Two diagonal braces steady the portal of a beach robot. Each is a square aluminium tube, held at both ends by a bolt across it. This piece goes into the tube's end.

- It closes the end against sand and spray, and keeps the bolt from squashing the tube.
- Tube: 20 x 20 mm outside, 2 mm wall.
- Bolt: M6, through the middle of two opposite walls, 10 mm from the tube's end. It clamps with about 1 kN.
- It must push in by hand, and nothing may stand out of the tube.
- The end is in view, partly in the sun.
- Eight a year.

The tube leaves a 16 mm square, and the bolt passes through it. A solid block fills the end and is to take the bolt's squeeze in one piece.

Between the tube's side walls the block is 15.6 mm wide, with 0.2 mm of play a side. Between the two faces that the bolt squeezes, such play would keep it from taking the squeeze: 1 kN bends the 2 mm wall, taken as a strip 20 mm long between the side walls, by only about 0.08 mm, and a wall bent by 0.2 mm keeps the dent. So the block is printed 16.2 mm high between these two faces, and they are sanded until it just pushes in by hand. It is 20 mm long, 10 mm to each side of the bolt, so it ends flush with the tube. A 6.6 mm hole lets the M6 bolt through and holds the block in place, with no glue or extra screw. The block alone doesn't shut out spray and fine sand: it leaves a gap of 0.2 mm at each side wall, and about 0.5 mm at its rounded edges. So a bead of neutral-cure silicone goes round the block's outer end before the last few millimetres are pushed in. It fills the gap at the tube's end, and is wiped flush.

The bolt's 10.5 mm head presses on the block through the 2 mm wall, over a circle about 14.5 mm across. Less the hole and the rounded edges, that is about 130 mm², so 1 kN gives 7.7 MPa, which ASA bears for years. ASA also stands the sun. The block prints with the bolt hole upright and needs no supports. Its long edges are rounded to 1 mm.

CAD program (CadQuery, mm):

```python
"""Brace plug. Closes the brace's end and keeps its bolt from crushing it."""

import cadquery as cq

BRACE_W = 20
BRACE_WALL = 2

w = BRACE_W / 2 - BRACE_WALL - 0.2  # silicone fills the gap at the tube's end
h = BRACE_W / 2 - BRACE_WALL + 0.1  # to the faces that the bolt squeezes, which are sanded until the block just pushes in by hand
plug = (
    cq.Workplane("XY")
    .box(BRACE_W, 2 * h, 2 * w)
    .edges("|X")
    .fillet(1)
    .cut(cq.Workplane("XZ").circle(6.6 / 2).extrude(h, both=True))
)

result = plug
```
